- Turns inside a thin, flexible ball bearing and makes it oval, which drives a strain wave reducer.
- Datum: the front face of the bearing's inner race; all depths go back from it.
- Inner race: 45.2 mm bore when round, 48.9 mm outside, 6.4 mm wide. It must be bent 0.4 mm out on one axis and in on the other. The bearing has 0.02 mm of radial play.
- The cage ends 7.4 mm back, covers diameters from 50.5 to 56.9 mm, and can slip back by 0.6 mm more.
- A 14 mm motor shaft comes from behind, with a 5 mm key to DIN 6885 in line with the long axis.
- The customer's end washer takes four M4 screws on a 28 mm circle, 45 degrees from the key.
- 1.1 N m rated, 4.5 N m momentary, 330 N either way along the axis, up to 5,600 rpm.
- A tube of 61 mm bore surrounds it. 10,000 a year.

Torque is small and the balls run on the bearing's own race, so plain C45 bar will do. It is turned, its oval is milled and then ground true to the bore, and the keyway is broached. Milling alone can't hold the seat's grip within 0.005 mm.

The seat is an ellipse with half axes of 23.0 and 22.2 mm, as long as the race is wide. It grips the race by only 0.015 mm. The thin race swells by nearly as much as it is gripped, and a tighter seat would clamp the balls.

A 48 mm shoulder stops the race backwards; forwards, only the grip holds it. A 53 mm collar then stands 0.8 mm behind the cage. The cage slips back by 0.6 mm at most, so it doesn't rub, yet it can't jump off the balls.

A 36 mm hub carries the bore on to 13 mm in all. That gives the key its length and leaves 2 mm of steel outside the M4 threads, which go right through.

CAD program (FreeCAD, mm):

```python
"""Cam. The shoulder stops the bearing's inner race. The collar stands clear of the cage, and only guards against its jumping off the balls.

Z = 0 is the hub's rear end and Z points to the front, so the datum, the front face of the inner race, lies at z = 13.
"""

import math

import FreeCAD as App
import Part
from FreeCAD import Vector

M4 = 4
EDGE = 0.3
LEAD_IN = 0.5
MODULE = 0.4
WAVE = MODULE  # the cam bends the bearing out and in by this much, the module of the reducer's teeth
CAM_D, CAM_L = 45.2, 13  # seat of the size 25 flexible bearing, 45.2 x 61.3 x 9
CAM_GRIP = 0.015  # gauged to each bearing within 0.005; light, so that the thin race's swelling leaves the balls some play
SHOULDER_D, SHOULDER_H, COLLAR_D, COLLAR_T, HUB_D = 48, 1.8, 53, 1.2, 36
SHAFT_D, KEY_W, KEY_ACROSS = 14, 5, 16.3  # H7 bore for a servo motor's shaft, DIN 6885 keyway
CAM_PCD, CAM_HOLES, CAM_SINK = 28, 4, 4.8
INNER_RACE_W = 6.4


def oval(d):
    """Half axes of what the cam makes of a circle; the long one lies on X."""
    return d / 2 + WAVE, d / 2 - WAVE


def half_section(corners):
    """A face in the XZ plane from (radius, height) corners."""
    points = [Vector(r, 0, z) for r, z in corners]
    return Part.Face(Part.makePolygon(points + points[:1]))


def countersunk_hole(x, y, radius, sink_radius):
    """A cutter through the whole cam, with a 90 degree countersink at the front."""
    depth = sink_radius - radius
    hole = Part.makeCylinder(radius, CAM_L, Vector(x, y, 0))
    sink = Part.makeCone(radius, sink_radius, depth, Vector(x, y, CAM_L - depth))
    return hole.fuse(sink)


hub, collar, shoulder, seat = HUB_D / 2, COLLAR_D / 2, SHOULDER_D / 2, CAM_L - INNER_RACE_W
front, back = seat - SHOULDER_H, seat - SHOULDER_H - COLLAR_T
cam = half_section([(0, 0), (hub - LEAD_IN, 0), (hub, LEAD_IN), (hub, back), (collar - EDGE, back), (collar, back + EDGE),
                    (collar, front - EDGE), (collar - EDGE, front), (shoulder, front), (shoulder, seat), (0, seat)]
                   ).revolve(Vector(0, 0, 0), Vector(0, 0, 1), 360)

ellipse = Part.Ellipse(Vector(0, 0, seat), *oval(CAM_D + CAM_GRIP)).toShape()
race_seat = Part.Face(Part.Wire([ellipse])).extrude(Vector(0, 0, INNER_RACE_W))
race_seat = race_seat.makeChamfer(EDGE, [e for e in race_seat.Edges if e.CenterOfMass.z > CAM_L - EDGE])
cam = cam.fuse(race_seat).removeSplitter()

cam = cam.cut(countersunk_hole(0, 0, SHAFT_D / 2, SHAFT_D / 2 + EDGE))
for i in range(CAM_HOLES):
    angle = math.radians(180 / CAM_HOLES + i * 360 / CAM_HOLES)
    x, y = CAM_PCD / 2 * math.cos(angle), CAM_PCD / 2 * math.sin(angle)
    cam = cam.cut(countersunk_hole(x, y, M4 / 2, CAM_SINK / 2))
cam = cam.cut(Part.makeBox(KEY_ACROSS - SHAFT_D / 2, KEY_W, CAM_L, Vector(0, -KEY_W / 2, 0)))

result = cam.removeSplitter()
Part.show(result)
```
